This gear carries the drive from a small motor to the second stage of a floor robot's wheel gearbox. It runs on a fixed 2 mm steel pin. Heights are along that pin from the motor's face. A brass pinion, 12 teeth of module 0.5 with +0.3 profile shift, lies 13.0 mm away with its teeth from 10.6 to 13.6. The next gear is nylon, 42 teeth of module 0.6 with −0.3 shift, 16.2 mm away, from 7.3 to 10.3. Case and lid bound the space at 7.1 and 13.9, and the case leaves a 21.8 mm round room. The motor stalls at 14 mN m and runs at 5,600 rpm unloaded; pressure angle is 20 degrees. The case is greased and closed. With two in each robot, 400,000 are needed a year.

Both meshes are given, so the part is one cluster: a 40-tooth wheel of module 0.5 and a 12-tooth pinion of module 0.6. Moulding them together keeps them in line and needs no joint between them. Acetal runs well on steel and brass, and against the nylon gear it avoids a pair of like plastics.

At stall the wheel takes 14 × 40/12 = 47 mN m, so the pinion pushes with 47/3.6 = 13 N. Over a 3 mm face and with a form factor of 0.3 that is 13/(3 × 0.6 × 0.3) = 24 MPa, well inside acetal's strength.

Twelve teeth would be undercut at the root; a profile shift of +0.3 just prevents it, and the wheel takes −0.3 to suit its own mate. The bore is 2.1 mm for free running. The cluster is 6.3 mm long in a 6.8 mm space. A ring groove 1.2 mm deep in the wheel's face thins the web, so that it cools more evenly.

The part in FreeCAD (millimetres):

```python
"""First gear."""

import math
import FreeCAD as App
import Part
from FreeCAD import Vector

CASE_H = 13.9
STAGES = [(0.5, 12, 40), (0.6, 12, 42), (0.7, 12, 56)]  # module, pinion, wheel: 54.4 to 1
STAGE_Z = [(10.6, 13.6), (7.3, 10.3), (2.1, 6.5)]
SHIFT = 0.3
BACKLASH = 0.1
GEAR_PIN_D = 2


def polar(r, angle):
    return Vector(r * math.cos(math.radians(angle)), r * math.sin(math.radians(angle)), 0)


def prism(face, z0, z1):
    """The face, set at z0 and drawn to z1."""
    return face.translated(Vector(0, 0, z0)).extrude(Vector(0, 0, z1 - z0))


def teeth(module, count, shift):
    """An involute spur gear of 20 degrees, with a tooth on +x."""
    pitch, angle = module * count / 2, math.radians(20)
    base, tip, root = pitch * math.cos(angle), pitch + module * (1 + shift), pitch - module * (1.25 - shift)
    involute = lambda a: math.tan(a) - a
    at_base = (math.pi / 2 + 2 * shift * math.tan(angle)) / count - BACKLASH / 4 / pitch + involute(angle)
    half = lambda r: math.degrees(at_base - involute(math.acos(min(base / r, 1))))
    radii = (root, (max(base, root) + tip) / 2 - 0.15 * module, tip)
    edges = []
    for k in range(count):
        a = 360 * k / count
        up, down = [polar(r, a - half(r)) for r in radii], [polar(r, a + half(r)) for r in radii[::-1]]
        edges += [Part.Arc(*up).toShape(), Part.LineSegment(up[-1], down[0]).toShape(), Part.Arc(*down).toShape(),
                  Part.LineSegment(down[-1], polar(root, a + 360 / count - half(root))).toShape()]
    return Part.Face(Part.Wire(edges))


stage = 0

(module, _, count), (next_module, next_count, _) = STAGES[stage : stage + 2]
low, high = STAGE_Z[stage]

gear = prism(teeth(module, count, -SHIFT), low, high)
gear = gear.fuse(prism(teeth(next_module, next_count, SHIFT), STAGE_Z[stage + 1][0], low)).removeSplitter()

floor = Vector(0, 0, high - 1.2)
groove = Part.makeCone(module * count / 2 - 2.6, module * count / 2 - 2.4, 1.2, floor)
groove = groove.cut(Part.makeCone(3, 2.8, 1.2, floor))
gear = gear.cut(groove)
gear = gear.cut(Part.makeCylinder((GEAR_PIN_D + 0.1) / 2, CASE_H)).removeSplitter()

result = gear
Part.show(result)
```
